Inside a dry pressure case with a 78 mm bore, a gearmotor must be held in line with the shaft it turns. Its 42 mm face has a 24.95 mm pilot and four M4 threads, 9 mm deep, at 17.5 mm radius on the axes. Support comes from four M4 pillars at 32 mm radius on the diagonals; their 10 mm studs pass through into the pillars below and clamp with 2.5 kN each. Peak torque is 22 N m. A coupling takes up 1 mm of offset. Wires in a grommet need an 8 mm hole at 31 mm radius, 27° from the first axis. Eight are made a year.

The case is dry, so aluminium 6061-T6 will do, anodised. The plate is a 76 mm disc, 1 mm clear of the bore all round, laser-cut with its holes drilled afterwards.

Thickness follows from the studs: 5 mm of plate leaves 5 mm of each 10 mm stud for the pillar below. Torque passes by friction under the pillars. At a coefficient of 0.15 they hold 4 × 2,500 × 0.15 × 0.032 = 48 N m, more than twice the peak. The gearbox's own four screws are the weaker joint: at 17.5 mm radius and the same clamp they hold 4 × 2,500 × 0.15 × 0.0175 = 26 N m, a fifth above the peak. So 4.5 mm clearance holes are good enough for both, provided that these screws too are tightened to 2.5 kN each.

A 25 mm centre hole takes the gearbox's pilot, and the coupling forgives what error is left. The wire hole keeps 3 mm of metal to the rim and lies outside the gearbox, so the leads go straight up beside it.

The part in CadQuery (millimetres):

```python
"""Motor plate."""

import math
import cadquery as cq


def sin(angle):
    return math.sin(math.radians(angle))


def cos(angle):
    return math.cos(math.radians(angle))


def polar(radius, angles):
    return [(radius * cos(a), radius * sin(a)) for a in angles]


M4_CLEAR = 4.5
CAP_SCREW_ANGLES = (45, 135, 225, 315)
DISC_D = 76
PILLARS = polar(32, CAP_SCREW_ANGLES)
MOTOR_PLATE_T = 5
WIRE_HOLE = polar(31, [27])[0]
WIRE_HOLE_D = 8
GEARBOX_PILOT = 25
GEARBOX_SCREWS = polar(17.5, (0, 90, 180, 270))


def chassis_disc(thickness, pillar_hole=M4_CLEAR):
    return (
        cq.Workplane("XY")
        .circle(DISC_D / 2)
        .extrude(thickness)
        .cut(cq.Workplane("XY").pushPoints(PILLARS).circle(pillar_hole / 2).extrude(thickness))
        .cut(cq.Workplane("XY").pushPoints([WIRE_HOLE]).circle(WIRE_HOLE_D / 2).extrude(thickness))
    )


result = (
    chassis_disc(MOTOR_PLATE_T)
    .cut(cq.Workplane("XY").circle(GEARBOX_PILOT / 2).extrude(MOTOR_PLATE_T))
    .cut(cq.Workplane("XY").pushPoints(GEARBOX_SCREWS).circle(M4_CLEAR / 2).extrude(MOTOR_PLATE_T))
)
```
